- Clamps the outer rings of a ball screw's two fixed bearings into their block.
- Datum: screw axis at x 0, z 0; y runs back along it (mm).
- Bearings: 626, outside 19. Their front face is at y 64, 0.2 proud of the block.
- M3 threads in the block at x ±12, z −6.5, from y 64.2, 7 deep.
- The 8 mm screw passes through and turns.
- The arm's plate lies below at z −13, 50 wide. A channel ends in front at y 49.7.
- A folding bellows passes above; nothing may stand higher than z 5.2.
- Two 8 mm rubber bumpers are glued to the front at x ±15.5, z 0.8 and stop a carriage.
- Axial force: 60 N in service, 470 N if the motor stalls.
- 40 needed yearly.

The height limit decides the shape. The bearing's outer ring reaches z 9.5, but nothing may rise above z 5.2, so a closed ring is impossible. The part is a block with a U-shaped opening, 16.5 mm wide and open at the top. It overlaps the 19 mm outer rings by 1.25 mm at the sides and below, and the screw turns freely inside.

It is milled from 6061-T6 and anodised black. At 14 mm thick it fills the gap between channel and bearing block, so its front face also carries the bumpers. The M3 heads sink 4 mm into that face and stay out of the carriage's way.

Only the rings touch it at the back, because they stand 0.2 mm proud, so the screws clamp the rings and not the block. Under load the part therefore tips about its lowest contact with the rings, at z −9.2, just inside their 0.3 mm edge rounding. The screw's axis lies 9.2 mm above that point and the M3 screws only 2.7 mm, so at 470 N each of them carries up to 800 N, about 160 MPa on its stress area of 5 mm². A stainless screw of class A2-70 yields at 450 MPa.

CAD program (build123d, mm):

```python
"""Bearing retainer."""

from build123d import *

BACK = (0, 1, 0)
SIDES = (-1, 1)
HANGING = (Align.CENTER, Align.CENTER, Align.MAX)
CUT = Mode.SUBTRACT
CLEAR = {2: 2.4, 2.5: 2.9, 3: 3.4, 4: 4.5, 5: 5.5, 6: 6.6}  # clearance holes, ISO 273
COUNTERBORE = {2: 4.4, 3: 6, 4: 7.5, 5: 10, 6: 11}
ARM_HALF = 25
PLATE_Z = (-23, -13)
CHANNEL_TOP = 5
RETAINER_Y, RETAINER_SINK, RETAINER_BOLTS = (50, 64), 4, [(side * 12, -6.5) for side in SIDES]
SHOULDER_D = 16.5


def block(x, y, z, mode=Mode.ADD):
    """A box between two values of x, of y and of z."""
    with Locations((min(x), min(y), min(z))):
        Box(abs(x[1] - x[0]), abs(y[1] - y[0]), abs(z[1] - z[0]), align=Align.MIN, mode=mode)


def both(half):
    return -half, half


def seats(points, way):
    """Places at the points whose -z points along way, as a screw goes in."""
    return [Location(Plane(origin=point, z_dir=-Vector(way))) for point in points]


def on(points, way, distance):
    """The points, moved along way."""
    return [tuple(Vector(point) + Vector(way) * distance) for point in points]


def holes(points, way, d, depth, mouth=0):
    """Plain holes; mouth is the diameter of a 90 degree lead-in or countersink."""
    with Locations(*seats(points, way)):
        Cylinder(d / 2, depth, align=HANGING, mode=CUT)
        if mouth:
            Cone(d / 2, mouth / 2, (mouth - d) / 2, align=HANGING, mode=CUT)


def counterbored(points, way, m, depth, above):
    """Clearance holes from the heads' seats, with counterbores that reach so far above them."""
    holes(points, way, CLEAR[m], depth)
    holes(on(points, way, -above), way, COUNTERBORE[m], above)


thick = RETAINER_Y[1] - RETAINER_Y[0]
with BuildPart() as retainer:  # holds the outer rings of the screw's fixed bearings
    block(both(ARM_HALF), RETAINER_Y, (PLATE_Z[1], CHANNEL_TOP))
    with BuildSketch(Plane.XZ.offset(-RETAINER_Y[1])):
        with Locations((0, CHANNEL_TOP)):
            SlotCenterToCenter(2 * CHANNEL_TOP, SHOULDER_D, rotation=90)
    extrude(amount=thick, mode=CUT)
    counterbored([(x, RETAINER_Y[0] + RETAINER_SINK, z) for x, z in RETAINER_BOLTS], BACK, 3, thick - RETAINER_SINK, RETAINER_SINK)

result = retainer.part
```
